- A small plate that carries the marking on the elbow of an industrial robot.
- It sits on a flat, painted, vertical wall of an aluminium casting. A patch 35 mm long and 25 mm high is kept free for it.
- The wall closes a housing sealed to IP54, so it must not be pierced.
- The elbow swings at up to 148°/s; the plate carries no other load.
- Oil mist, coolant and wiping with rags. The marking must stay legible, and no edge may catch a cloth or a hand.
- 400 a year.

Since the wall may not be pierced, the plate is bonded and has no holes. It measures 28 × 18 mm, which leaves 3.5 mm of the flat patch free on every side for placing it by eye.

Aluminium sheet 0.8 mm thick is stiff enough to stay flat while the adhesive sets and stands little proud of the paint. Laser cutting needs no tool, which suits a few hundred pieces a year. The corners have a 3 mm radius and the edges are tumbled, so that rags slide over them. Anodising protects the face against coolant.

The part in build123d (millimetres):

```python
"""Elbow plate."""

from build123d import *

def corners(size, at=(0, 0)):
    return [(at[0] + a * size[0] / 2, at[1] + b * size[1] / 2) for a, b in ((-1, -1), (1, -1), (1, 1), (-1, 1))]


def outline(points):
    """A face through (u, v), or (u, v, corner radius)."""
    with BuildSketch() as sketch:
        flat = [p[:2] for p in points]
        turning = sum(a[0] * b[1] - a[1] * b[0] for a, b in zip(flat, flat[1:] + flat[:1]))
        Polygon(*(flat if turning > 0 else flat[::-1]), align=None)
        for u, v, r in (p for p in points if len(p) == 3):
            fillet(sketch.vertices().sort_by_distance((u, v, 0))[0], r)
    return sketch.sketch


def rounded(size, r, at=(0, 0)):
    if 2 * r == size[1]:
        with BuildSketch() as slot, Locations(at):
            SlotOverall(*size)
        return slot.sketch
    return outline([(*p, r) for p in corners(size, at)])


def pierced(face, *holes):
    """An outline less round holes, given as (diameter, places)."""
    with BuildSketch() as sketch:
        add(face)
        for d, places in holes:
            with Locations(*places):
                Circle(d / 2, mode=Mode.SUBTRACT)
    return sketch.sketch


ELBOW_PLATE = (28, 18)
LABEL_T = 0.8


def label_flat(size):
    return rounded(size, 3)


face = label_flat(ELBOW_PLATE)
t = LABEL_T
threads = ()

with BuildPart() as sheet:
    extrude(pierced(face, *threads), t, dir=(0, 0, 1))

result = sheet.part
```
